One side of a robot wrist turns in a ball bearing, and the forearm's cheek needs a housing for it. Measure everything along the bend axis from the forearm's middle plane.

The cheek runs from 33 to 40 mm and has a 58 mm bore; its outer face has six M3 threads on a 66 mm circle. The bearing is 25 × 37 × 7 mm and lies from 35 to 42 mm, its inner ring fixed on the wrist. A reducer on the opposite cheek already locates the wrist endways, so this bearing must not. A 25 mm hub ends at 43 mm, with an 8 mm shaft passing on through it. A pulley starts at 48 mm. Room outside the cheek is 76 mm across.

Radial load reaches 750 N. One per robot, 2,000 a year.

The bearing needs a true seat in line with the cheek bore. A ring turned from 6061-T6 gives both diameters in one piece, and its load is small: 750 / (37 × 7) = 2.9 MPa on the seat.

A 57.96 mm spigot, 5 mm long, centres the cap in the 58 mm bore. The 74 mm flange is 5 mm thick and takes six 3.4 mm screw holes. It ends at 45 mm, 3 mm short of the pulley.

The 37 mm seat is open toward the wrist and 7.5 mm deep. The bearing is 7 mm wide, so its outer ring has 0.5 mm of end play and leaves endways location to the reducer. A lip with a 34 mm opening keeps the ring in and clears the 25 mm hub by 4.5 mm all round.

The part in CadQuery (millimetres):

```python
"""Bearing cap."""

import cadquery as cq

SLIP = 0.04
FLOAT = 0.5  # a bearing is tight (k5) on its shaft only; where it steadies a reducer, its outer ring has this much end play in its H7 seat
CHEEK = 40
CHEEK_BORE = 58
EDGE = 0.4  # edge break

# half the section as (radius, z), anticlockwise
section = [
    ((CHEEK_BORE - SLIP) / 2, 35),
    ((CHEEK_BORE - SLIP) / 2, CHEEK),
    (74 / 2, CHEEK),
    (74 / 2, 45),
    (34 / 2, 45),
    (34 / 2, 42 + FLOAT),
    (37 / 2, 42 + FLOAT),
    (37 / 2, 35),
]

cap = cq.Workplane("XZ").polyline(section).close().revolve(360, (0, 0, 0), (0, 1, 0))

# square outer edges: the flange rim, the lip round the shaft and the end of the spigot
cap = (
    cap.edges("%CIRCLE")
    .filter(lambda e: e.radius() > 36.9 or e.radius() < 17.1 or e.Center().z < 35.1)
    .chamfer(EDGE)
)

# screws
result = (
    cap.faces(">Z")
    .workplane(origin=(0, 0, 45))
    .polarArray(66 / 2, 30, 360, 6)
    .hole(3.4)
)
```
